We need 20,000 wheel hubs a year for a small indoor robot. The hub joins a rubber tyre to a gearmotor's shaft, and nothing else supports it.

Take the wheel's mid-plane on the axle as zero, outboard positive, in mm. The steel shaft comes from inboard. It is D-shaped, 3.00 to 2.95 in diameter and 2.5 over the flat, from −4.0 to its end at +4.2. The motor's bush ends at −4.5. The tyre is a stretchy ring, 24.7 inside and 6.2 wide, with a groove on its mid-plane 0.5 deep, 1.8 wide at the mouth and 1.0 at the bottom.

The motor can stall at 37 mN·m, and the wheel carries 0.8 N. It has to run true without play over the whole range of shafts, and go on with a straight push. Keep within 10 outboard.

The shaft's tolerance is the real problem. A rigid plastic bore that grips a 2.95 shaft could split on a 3.00 one, so the boss has to spring.

I mould the hub in ABS with a D bore of 2.9, held to ±0.035. That is 0.015 to 0.135 tight over all shafts. A slit 1 mm wide opens the boss on the side opposite the flat, and a curved relief beside each corner of the D leaves a thin wall that can flex. A 45° lead-in starts the shaft. The boss is 6.6 across at the mid-plane and 6.4 where it stands out of the rim. It runs from −3.3 to +5, so it reaches past the shaft's end.

Three spokes, 2.4 wide at the mid-plane, carry a rim 25.4 across and 6.6 wide. The tyre therefore stretches by 0.7 on the diameter. A ridge 0.5 high, 1.6 wide at its foot, fills the tyre's groove and keeps it from walking off. The mould parts at that ridge, so the gate mark hides under the tyre.

CAD program (FreeCAD, mm):

```python
"""Wheel hub."""

import FreeCAD as App
import Part
from FreeCAD import Vector
from math import asin, cos, degrees, radians, sin, tan

DRAFT = 0.6  # walls along the pull
RIM_R, RIM_W, RIM_WALL = 12.7, 6.6, 1.4
BEAD_W, BEAD_H = 1.6, 0.5  # ridge that keeps the tyre on
SPOKES, SPOKE_W, WINDOW_CORNER = 3, 2.4, 2.4
HUB_D, HUB_OUT, HUB_SLIT = 6.4, 5, 1
HUB_GRIP = 0.1
HUB_RELIEF_R, HUB_RELIEF_W, HUB_RELIEF_ARC = 1.7, 1.2, (-10, 52)  # a curved relief beside each corner of the D lets the slit boss spring: start and sweep
SHAFT_D = 3
SHAFT_FLAT = 2.5

ORIGIN = Vector(0, 0, 0)
AXIS = Vector(0, 0, 1)


def polar(r, angle, z=0):
    return Vector(r * cos(radians(angle)), r * sin(radians(angle)), z)


def arc(a, b, c):
    return Part.Arc(a, b, c).toShape()


def line(a, b):
    return Part.LineSegment(a, b).toShape()


def lean(height, angle=DRAFT):
    return height * tan(radians(angle))


def pocket(plan, z, *ends):
    """Tools that cut a plan from height z to each end, widening by the draft."""
    return [Part.makeLoft([plan(0, z), plan(lean(abs(end - z)), end)], True, True) for end in ends]


def window(grow, z):
    """Outline of the window about +X, between two spokes, grown all round."""
    outer, inner = RIM_R - RIM_WALL, HUB_D / 2 + 0.1
    spoke = 180 / SPOKES
    side = spoke + 90  # direction from the window square to the spoke

    # corners at the rim
    corner = WINDOW_CORNER
    r = outer - corner
    a = spoke - degrees(asin((SPOKE_W / 2 + corner) / r))
    centre = polar(r, a, z)
    upper = [centre + polar(corner + grow, t) for t in (a, (a + side) / 2, side)]

    # corners at the hub
    corner = WINDOW_CORNER / 2
    r = inner + corner
    a = spoke - degrees(asin((SPOKE_W / 2 + corner) / r))
    centre = polar(r, a, z)
    upper += [centre + polar(corner + grow, t) for t in (side, (side + a + 180) / 2, a + 180)]

    lower = [Vector(p.x, -p.y, p.z) for p in upper]
    return Part.Wire([
        arc(lower[0], Vector(outer + grow, 0, z), upper[0]),
        arc(*upper[:3]),
        line(upper[2], upper[3]),
        arc(*upper[3:]),
        arc(upper[5], Vector(inner - grow, 0, z), lower[5]),
        arc(lower[5], lower[4], lower[3]),
        line(lower[3], lower[2]),
        arc(lower[2], lower[1], lower[0]),
    ])


def slit(grow, z):
    x = HUB_SLIT / 2 + grow
    y0, y1 = -HUB_D / 2 - 1 - grow, -SHAFT_D / 4 + grow
    return Part.makePolygon([Vector(-x, y0, z), Vector(x, y0, z), Vector(x, y1, z), Vector(-x, y1, z), Vector(-x, y0, z)])


def d_section(d, flat, z0, z1):
    section = Part.makeCylinder(d / 2, z1 - z0, Vector(0, 0, z0))
    return section.cut(Part.makeBox(2 * d, d, z1 - z0 + 2, Vector(-d, flat - d / 2, z0 - 1)))


def arc_slot(radius, width, start, sweep, z0, z1):
    end = start + sweep
    middle = start + sweep / 2
    r0, r1 = radius - width / 2, radius + width / 2
    wire = Part.Wire([
        arc(polar(r1, start, z0), polar(r1, middle, z0), polar(r1, end, z0)),
        arc(polar(r1, end, z0), polar(radius, end, z0) + polar(width / 2, end + 90), polar(r0, end, z0)),
        arc(polar(r0, end, z0), polar(r0, middle, z0), polar(r0, start, z0)),
        arc(polar(r0, start, z0), polar(radius, start, z0) + polar(width / 2, start - 90), polar(r1, start, z0)),
    ])
    return Part.Face(wire).extrude(Vector(0, 0, z1 - z0))


half = RIM_W / 2
edge = RIM_R - lean(half)
rim = [(RIM_R + BEAD_H, BEAD_W / 2 - 0.3), (RIM_R, BEAD_W / 2), (edge, half)]
points = [(0, -half), *((x, -z) for x, z in rim[::-1]), *rim, (HUB_D / 2, half), (HUB_D / 2 - lean(HUB_OUT - half), HUB_OUT), (0, HUB_OUT), (0, -half)]
profile = Part.Face(Part.makePolygon([Vector(x, 0, z) for x, z in points]))
hub = profile.revolve(ORIGIN, AXIS, 360)

rim_edges = [e for e in hub.Edges if isinstance(e.Curve, Part.Circle)
             and abs(e.Curve.Radius - edge) < 1e-4 and abs(abs(e.CenterOfMass.z) - half) < 1e-4]
hub = hub.makeFillet(0.3, rim_edges)
boss_edges = [e for e in hub.Edges if isinstance(e.Curve, Part.Circle) and abs(e.CenterOfMass.z - HUB_OUT) < 1e-4]
hub = hub.makeFillet(0.6, boss_edges)

for i in range(SPOKES):
    for tool in pocket(window, 0, -half, half):
        hub = hub.cut(tool.rotated(ORIGIN, AXIS, 90 + (i + 0.5) * 360 / SPOKES))

hub = hub.cut(d_section(SHAFT_D - HUB_GRIP, SHAFT_FLAT - HUB_GRIP, -half, HUB_OUT))
relief = arc_slot(HUB_RELIEF_R, HUB_RELIEF_W, *HUB_RELIEF_ARC, -half, HUB_OUT)
hub = hub.cut(relief)
hub = hub.cut(relief.mirror(ORIGIN, Vector(1, 0, 0)))
lead_r = (SHAFT_D + 0.6) / 2
hub = hub.cut(Part.makeCone(lead_r, lead_r - 0.9, 0.9, Vector(0, 0, -half)))  # leads the shaft in
for tool in pocket(slit, 0, -half, HUB_OUT):
    hub = hub.cut(tool)

result = hub
Part.show(result)
```
